In a vibratory bowl M3 screws climb a spiral ledge anticlockwise and must leave through a gate in the wall. Something has to turn them outward there. Depths are from the top of the wall, which is 72.5 mm inside and 74 mm outside radius. The gate takes up 22° of the wall, and its sill is 13.7 mm down. The ledge spans radii 64.4 to 72.4 mm, climbs 26 mm a turn and slopes 10° down toward the wall; the middle of its surface comes up to about 11.3 mm down at the gate's far end. An outer rim of 101.2 mm inside radius surrounds the wall. Between the two the screws drop to a shelf, 21 mm down at the wall and 25 mm farther out, and go on anticlockwise under the part. The part is welded to the stainless wall at the gate's far end and may not stand above it; 300 a year, with light, constant rubbing.

A screw moving round the ledge needs a slanted fence across its way. A flat strip of 304 does it, laser-cut at 1.52 mm and welded to the wall of the same steel.

The strip is 60 mm long and 11 mm high, level with the wall's top. It stands at 50° to the radius through the gate's far end. From there it runs 25 mm inward to a radius of 61 mm, past the ledge's inner edge, so no screw slips round it. Outward it runs 35 mm and ends at the rim.

Its lower edge is 11 mm down. That is 0.5 mm above the ledge at its inner edge, 1.2 mm at the wall, and 2.7 mm above the sill, less than the 3 mm of a lying screw's thread. Outside the wall about 10 mm or more is left over the shelf, where the lying screws pass under the strip. The corners have 1 mm radii.

The part in FreeCAD (millimetres):

```python
"""Bowl wiper. It stands aslant across the ledge and steers the screws out through the gate.

x runs outward along the strip from the wall's outside at the gate's far end; the top of the wall is at z = 366.
"""

import FreeCAD as App
import Part
from FreeCAD import Vector
from math import cos, radians, sin, sqrt

THIN = 1.21
SHEET = 1.52
PAN_R = 104
RIM_PLAY = 0.1  # between the outer rim and the pan in which it sits
BOWL_TOP = 366
CUP_R = 72.5
RIM_R = PAN_R - THIN - RIM_PLAY - SHEET
WIPER_Z = 355
WIPER_TURN = 50


def polar(r, angle, centre=(0, 0)):
    return centre[0] + r * cos(radians(angle)), centre[1] + r * sin(radians(angle))


along, aside = polar(CUP_R + SHEET, WIPER_TURN)
end = sqrt((RIM_R - 0.02) ** 2 - (aside + SHEET) ** 2) - along
wiper = Part.makeBox(end + 25, SHEET, BOWL_TOP - WIPER_Z, Vector(-25, -SHEET, WIPER_Z))
wiper = wiper.makeFillet(1, [e for e in wiper.Edges if e.BoundBox.YLength > SHEET / 2])

result = wiper
Part.show(result)
```
